Please design the folding blade for the anticlockwise rotors (seen from above) of a toy drone. Two blades make a propeller, which must give about 42 g of thrust at 7,800 rpm from 4.2 mN·m.

Datum: the blade's pivot at mid-height; x toward the tip, z up, in mm.

- Pivot: a fixed post of 2.6 diameter, 6.4 from the rotor's axis, in a gap 2.1 high between a plate and a cap. Both reach 3.3 to each side of the post. The blade swings freely by 90° each way, and spin alone throws it straight.
- The arm's top lies 7.6 below the datum, but its round pod, within 9.3 of the rotor's axis, rises to 5 below it. The nearest part of the body is 60 from the rotor's axis.

Blades hit walls, furniture and sometimes fingers at full speed. They should bend rather than break, and users replace them. Each drone takes four of this hand: 1,200,000 a year.

Hitting things is normal duty here, so I mould the blade in polypropylene, which bends and springs back. It is also light, and that keeps the pull on the pivot down: 0.0005 kg x 0.028 m x (817 rad/s)² = 9 N. Across the eye's 5.3 mm² that is 1.7 MPa.

The eye is 5.6 mm wide and 1.9 mm thick, with a 2.8 mm bore, so it turns freely on the post. The twisted part starts 3.4 mm from the pivot, just outside the plates, and they don't foul it when it folds. A flat land runs from the eye into the blade and stiffens that crank.

The tip is 49.4 mm out, for a propeller of 112 mm. The air meets the tip faster than the root, so the pitch falls from 21° near the root to about 12° at the tip, and the chord from about 15 to 7.5 mm. Thickness goes from about 1.1 to 0.8 mm. The low trailing edge still passes about 3 mm above the arm. The thrust is to be tested.

The part in CadQuery (millimetres):

```python
"""Blade A."""

import math
import cadquery as cq

SIDES = (1, -1)
PLAY = 0.2
PIN_D = 2.6
EYE_T = 1.9
EYE_D = 5.6
BLADE_PLAN = [(3.4, -3.4, 0.3), (11, -8.6, 6), (49.4, -3.7, 1.4), (49.4, 3.8, 1.4), (26, 6, 90), (8, 6.8, 7), (3.4, 4.4, 0.3)]
BLADE_ROWS = [(-6, 2, 1.1), (2, 13, 1.1), (10, 21, 1), (20, 19.5, 0.9), (30, 16.5, 0.85), (41, 13.5, 0.8), (53, 11, 0.8)]  # span, pitch angle, thickness
BLADE_DIMPLE = [(3.7, -1.6, 0.4), (8.7, -1.2, 1.1), (8.7, 1.3, 1.1), (3.7, 1.5, 0.4)]
CAMBER = 0.012


def tan(degrees):
    return math.tan(math.radians(degrees))


def rim(corners, z=0):
    """Straights and arcs through corners (x, y, radius), anticlockwise."""
    turns = []
    for k, (x, y, r) in enumerate(corners):
        here = cq.Vector(x, y)
        a = (here - cq.Vector(*corners[k - 1][:2])).normalized()
        b = (cq.Vector(*corners[(k + 1) % len(corners)][:2]) - here).normalized()
        half = math.acos(a.dot(b)) / 2
        if r:
            reach = r * math.tan(half)
            middle = here + (b - a).normalized() * (r * (1 / math.cos(half) - 1))
            turns.append((here - a * reach, middle, here + b * reach))
        else:
            turns.append((here,))
    start = turns[0][-1]
    outline = cq.Workplane("XY", origin=(0, 0, z)).moveTo(start.x, start.y)
    for turn in turns[1:] + turns[:1]:
        outline = outline.lineTo(turn[0].x, turn[0].y)
        if len(turn) > 1:
            outline = outline.threePointArc(turn[1], turn[2])
    return outline.close()


def blade_line(row, face, y0, y1):
    """Control points (y, z) of a cambered line of the blade's section: face 1 is its back, -1 its underside."""
    _, pitch, thick = row
    k = CAMBER + face * 0.001

    def height(y):
        return y * tan(pitch) - k * y * y + face * thick / 2

    return [
        (y0, height(y0)),
        ((y0 + y1) / 2, height(y0) + (tan(pitch) - 2 * k * y0) * (y1 - y0) / 2),
        (y1, height(y1)),
    ]


def blade_section(row):
    back, under = [blade_line(row, face, -11, 9) for face in SIDES]
    return (
        cq.Workplane("YZ", origin=(row[0], 0, 0))
        .bezier(back)
        .lineTo(*under[-1])
        .bezier(under[::-1])
        .close()
        .val()
    )


def make_blade_a():
    """Turns anticlockwise, seen from above."""
    blade = cq.Workplane(obj=cq.Solid.makeLoft([blade_section(row) for row in BLADE_ROWS]))
    blade = blade.intersect(rim(BLADE_PLAN, -8).extrude(16))

    root = rim([(0, -1.8, 0), (4, -2.3, 0), (9.4, -1.9, 1.7), (9.4, 2.2, 1.7), (4, 2.6, 0), (0, 2, 0)])
    eye = (
        cq.Workplane("XY")
        .circle(EYE_D / 2)
        .extrude(EYE_T / 2, both=True)
        .union(root.extrude(EYE_T / 2, both=True))
        .moveTo(0, 0)
        .circle((PIN_D + PLAY) / 2)
        .cutThruAll()
    )
    # lead-in chamfer of the pin's bore
    eye = eye.faces("<Z").edges(cq.selectors.RadiusNthSelector(0)).chamfer(0.2)

    return blade.union(eye).cut(rim(BLADE_DIMPLE, EYE_T / 2 - 0.3).extrude(2))


result = make_blade_a()
```
